A proximity sensor sticks out of the end of a chemical pump, and acid may drip on it. It needs a cover that comes off without disturbing the sensor's setting.

Datum: the sensor's seat on the pump, z outward.

- Seat: a round, flat pocket, Ø28.
- Washer Ø20 to z 2, then a lock nut, 18 mm across flats, to z 8.
- Sensor: thread M12 × 1 up to z 31.5.
- Lead: leaves along the axis through a Ø5 sleeve that ends at z 43.5. It is fixed to the sensor, and its far end is still free when the cover goes on.
- Room temperature 0 to 40 °C; acid fumes.
- Only 600 a year.

With 600 a year and a plain round shape, turning from polypropylene rod is simpler than a mould, and the material stands up to acid.

The cover screws on the sensor's own thread above the lock nut, so nothing else is needed to hold it and the nut stays tight. It is 26 mm across, which fits the 28 mm pocket, and 39 mm long.

The first 14 mm are bored to 22 mm, to clear the nut's corners at 20.8 mm. The M12 × 1 thread runs on to 33 mm, past the sensor's end at 31.5 mm, so the cover can reach the seat. The drilled core goes 3 mm deeper, which gives the tap room to run out.

A 6 mm hole in the 3 mm end wall lets the lead and its sleeve through. The outer edge is bevelled by 2 mm.

The model, in OpenSCAD:

```openscad
// Sensor cover.

$fn = 96;

sensor_d = 12;
sensor_pitch = 1;

cover_d = 26;
cover_l = 39;
cover_chamfer = 2;

cover_bore = 22;
cover_bore_l = 14;
cover_tap_l = 33;
cover_drill_l = 36;
cover_hole = 6;

eps = 0.01;

module disc(d, z0, z1) {
    translate([0, 0, z0])
        cylinder(d = d, h = z1 - z0);
}

module cover() {
    difference() {
        hull() {
            disc(cover_d, 0, cover_l - cover_chamfer);
            disc(cover_d - 2 * cover_chamfer, 0, cover_l);
        }
        disc(cover_bore, -eps, cover_bore_l);
        disc(sensor_d, -eps, cover_tap_l);
        disc(sensor_d - sensor_pitch, -eps, cover_drill_l);
        disc(cover_hole, -eps, cover_l + eps);
    }
}

cover();
```
